- Datum: centre of the lower dome. The upper dome's centre is 120.4 mm above it on the same axis.
- Job: the shin of a prosthetic leg. It joins foot and socket, and holds each at the angle that the fitter sets.
- Neighbours: at each end a dome of 25 mm radius faces the pylon, with a flat 22 mm from its centre. On the flat stands a four-sided pyramid, 11 mm high, 16.4 mm across its top and 20 mm across its corners, with faces at 15 degrees that narrow toward the dome.
- Each dome can be used out to 18.8 mm from its axis.
- Motion: 7 degrees of tilt every way at both ends, then locked by pressure on the pyramid's four faces.
- Load: 125 N m of bending at every toe-off.
- Sweat and rinsing; 200 a year.

A tube with two clamped-on receivers would add joints in a short length, so I turn one piece, 82 mm long, from 7075. The 30 mm tube has a 24 mm bore, reamed straight through: 125,000 / 1,565 mm³ = 80 MPa.

Each rim is a ring seat of 25 mm radius. At 7 degrees its edge reaches 18.2 mm from the dome's axis, so it stays on the dome. Tilted toward a corner, the pyramid's top reaches nearly 14 mm, past the bore's 12 mm. So each end has a milled square pocket, 25.4 mm wide at its floor. It narrows toward the mouth, which leaves more thread for the screws.

Four M8 set screws an end are inclined 15 degrees to meet the faces square, and pull the rim onto the dome. The collars swell to 40 mm to hold them. All eight holes are tapped in a jig. Then the pylon is polished and anodised.

CAD program (CadQuery, mm):

```python
"""Pylon. The origin is on its axis at the lower rim, 19.2 mm above the lower dome's centre; z points up, y forward."""

import math
import cadquery as cq

DOME_R, DOME_FLAT = 25, 22  # radius; height of its flat top over the centre
PYRAMID_H = 11
PYRAMID_W = 16.4
PYRAMID_ANGLE = 15
EDGE = 0.5
PYLON_L = 82
TUBE_D = 30
TUBE_BORE = 24  # reamed straight through, so that it is anodised and inspected all along; the wall sees 80 MPa at toe-off (125 N m)
COLLAR_D, COLLAR_H, COLLAR_CONE = 39, 15.5, 6  # across at the set screws; degrees a side by which it narrows toward the rim
COLLAR_ROUND = 1.5  # of its shoulder, which runs on as a cove into the tube
SEAT_RISE = 19.2  # from the dome's centre to the receiver's rim
POCKET_W, POCKET_DEPTH, POCKET_R, POCKET_H = 25.4, 13.5, 8, 12.5  # at its floor; it narrows toward the mouth, which leaves the screws 7.5 mm of thread
POCKET_ANGLE = 14  # cut with a 76 degree dovetail
SET_D, SET_L, SET_RISE = 8, 12, 7.5  # 10 N m, with thread locker; at toe-off the collar's peak stress is 395 MPa, at the edge of the rear hole


def sin(degrees):
    return math.sin(math.radians(degrees))


def cos(degrees):
    return math.cos(math.radians(degrees))


def tan(degrees):
    return math.tan(math.radians(degrees))


def polar(radius, degrees):
    return radius * cos(degrees), radius * sin(degrees)


def on_dome(radius):
    """Height of the dome over its centre."""
    return math.sqrt(DOME_R ** 2 - radius ** 2)


def set_screw_planes():
    """The eight set screws' outer ends in the pylon, z outward: the lower four, then the upper four."""
    rise = SET_RISE + SEAT_RISE
    # the tip bears square on the pyramid's face
    face = (PYRAMID_W / 2) * cos(PYRAMID_ANGLE) - (DOME_FLAT + PYRAMID_H) * sin(PYRAMID_ANGLE)
    out = SET_L - (COLLAR_D / 2 * cos(PYRAMID_ANGLE) - rise * sin(PYRAMID_ANGLE) - face)
    r, z = COLLAR_D / 2 + out * cos(PYRAMID_ANGLE), SET_RISE - out * sin(PYRAMID_ANGLE)
    return [cq.Plane(origin=(*polar(r, angle), end + way * z),
                     normal=(*polar(cos(PYRAMID_ANGLE), angle), -way * sin(PYRAMID_ANGLE)))
            for end, way in ((0, 1), (PYLON_L, -1)) for angle in (0, 90, 180, 270)]


def on_collar(z):
    """Radius of the collar's cone, so far from its rim."""
    return COLLAR_D / 2 + (z - SET_RISE) * tan(COLLAR_CONE)


def pocket_outline(up):
    """The pocket's section, so far from its floor toward the mouth."""
    side = POCKET_W - 2 * up * tan(POCKET_ANGLE)
    return cq.Sketch().rect(side, side).vertices().fillet(POCKET_R - up * tan(POCKET_ANGLE))


SHOULDER = (on_collar(COLLAR_H - COLLAR_ROUND) - COLLAR_ROUND / cos(COLLAR_CONE), COLLAR_H - COLLAR_ROUND)
COLLAR_COVE = SHOULDER[0] - TUBE_D / 2

tube, bore = TUBE_D / 2, TUBE_BORE / 2
seat = [(on_dome(SEAT_RISE), 0), (bore, on_dome(bore) - SEAT_RISE)]
cone_top = (SHOULDER[0] + COLLAR_ROUND * cos(COLLAR_CONE), SHOULDER[1] - COLLAR_ROUND * sin(COLLAR_CONE))

pylon = (
    cq.Workplane("XZ")
    .moveTo(*seat[0])
    .lineTo(on_collar(0) - EDGE, 0)
    .lineTo(on_collar(EDGE), EDGE)
    .lineTo(*cone_top)
    .radiusArc((SHOULDER[0], COLLAR_H), -COLLAR_ROUND)
    .radiusArc((tube, COLLAR_H + COLLAR_COVE), COLLAR_COVE)
    .lineTo(tube, PYLON_L / 2)
    .lineTo(bore, PYLON_L / 2)
    .lineTo(*seat[1])
    .radiusArc(seat[0], DOME_R)
    .close()
    .revolve(360, (0, 0), (0, 1))
)

pocket = (
    cq.Workplane("XY", origin=(0, 0, POCKET_DEPTH))
    .placeSketch(pocket_outline(0), pocket_outline(POCKET_H).moved(cq.Location((0, 0, -POCKET_H))))
    .loft(ruled=True)
)
pylon = pylon.cut(pocket)

for plane in set_screw_planes()[:4]:
    pylon = pylon.cut(cq.Workplane(plane).workplane(offset=2).circle(SET_D / 2).extrude(-SET_L))

result = pylon.mirror("XY", (0, 0, PYLON_L / 2), union=True)
```
